In an indoor fuse support for 8.3 kV, two posts hold the live terminals off an earthed steel plate; this part is one post, and 1,200 are needed a year. Plate and terminal lie 152 mm apart, each with a 1 mm fibre cushion against the post, 90 mm across at the plate and up to 68 mm at the terminal, and each end must hold two threaded inserts, 12 mm across and 26 mm long, 25.4 mm either side of the axis. The cubicle is dry, but the post must stand a 95 kV impulse and a surface discharge without charring, besides 5 kN of bolt tension on each insert and 114 N·m at the plate, bending about the line through the inserts.

A discharge can char a resin surface into a conducting track, so I choose glazed porcelain. It is pressed from plastic clay, fired, and ground on its bare ends to 150 mm, which leaves room for both cushions. The body is plain, without sheds, because the cubicle is dry.

It narrows from 97 mm at the foot to 84 at the top, so it leaves the die in one direction. Just above the foot it is 88 mm across, and 114,000 / (π x 88³ / 32) is 1.7 MPa. The insert pockets lie on the neutral axis there and hardly weaken it. A 3 mm edge radius leaves a 91 mm flat for the foot cushion; the top's 8 mm radius leaves 68.

Porcelain can't be tapped, so the inserts are cemented in. Pockets 16 mm across and 28 deep give a 2 mm bed. Two round grooves in each, 1.5 mm deep, key the cement, so the pull doesn't rest on adhesion alone. A pin couldn't be drawn out past such grooves, so the die forms plain pockets, and the grooves are cut with a hooked tool once the clay is leather-hard, before firing.

CAD program (OpenSCAD, mm):

```openscad
// Insulator.

$fn = 192;

POST_L = 150;
BOLT_CIRCLE = 50.8;
FOOT_D = 97;
FOOT_H = 10;
ROOT_D = 88;
ROOT_H = 17;
TOP_D = 84;
TOP_R = 8;
INSERT_D = 12;
INSERT_L = 26;
CEMENT_T = 2;
// round grooves that key the cement in the porcelain
UNDERCUT = 1.5;
UNDERCUT_R = 4;
UNDERCUTS_AT = [13, 23];
eps = 0.01;

// Arc of radius r that rounds the corner p between its neighbours a and b
function fillet(a, p, b, r) =
    let (
        u = (a - p) / norm(a - p),
        v = (b - p) / norm(b - p),
        half = acos(u * v) / 2,
        centre = p + (u + v) / norm(u + v) * r / sin(half),
        start = p + u * r / tan(half) - centre,
        from = atan2(start[1], start[0]),
        sweep = sign(cross(p - a, b - p)) * (180 - 2 * half),
        steps = ceil($fn * abs(sweep) / 360)
    )
    [for (i = [0 : steps]) centre + r * [cos(from + sweep * i / steps), sin(from + sweep * i / steps)]];

module post_body() {
    corners = [
        [0, 0],
        [FOOT_D / 2, 0],
        [FOOT_D / 2, FOOT_H],
        [ROOT_D / 2, ROOT_H],
        [TOP_D / 2, POST_L],
        [0, POST_L]
    ];
    radii = [3, 5, 10, TOP_R];

    rotate_extrude()
        polygon([
            corners[0],
            for (i = [1 : 4])
                each fillet(corners[i - 1], corners[i], corners[i + 1], radii[i - 1]),
            corners[5]
        ]);
}

module insert_pocket() {
    radius = INSERT_D / 2 + CEMENT_T;
    depth = INSERT_L + CEMENT_T;

    rotate_extrude() {
        translate([0, -depth])
            square([radius, depth + eps]);
        for (at = UNDERCUTS_AT)
            translate([radius + UNDERCUT - UNDERCUT_R, -at])
                circle(UNDERCUT_R);
    }
}

difference() {
    post_body();
    for (x = [-BOLT_CIRCLE / 2, BOLT_CIRCLE / 2]) {
        translate([x, 0, 0])
            rotate([180, 0, 0])
                insert_pocket();
        translate([x, 0, POST_L])
            insert_pocket();
    }
}
```
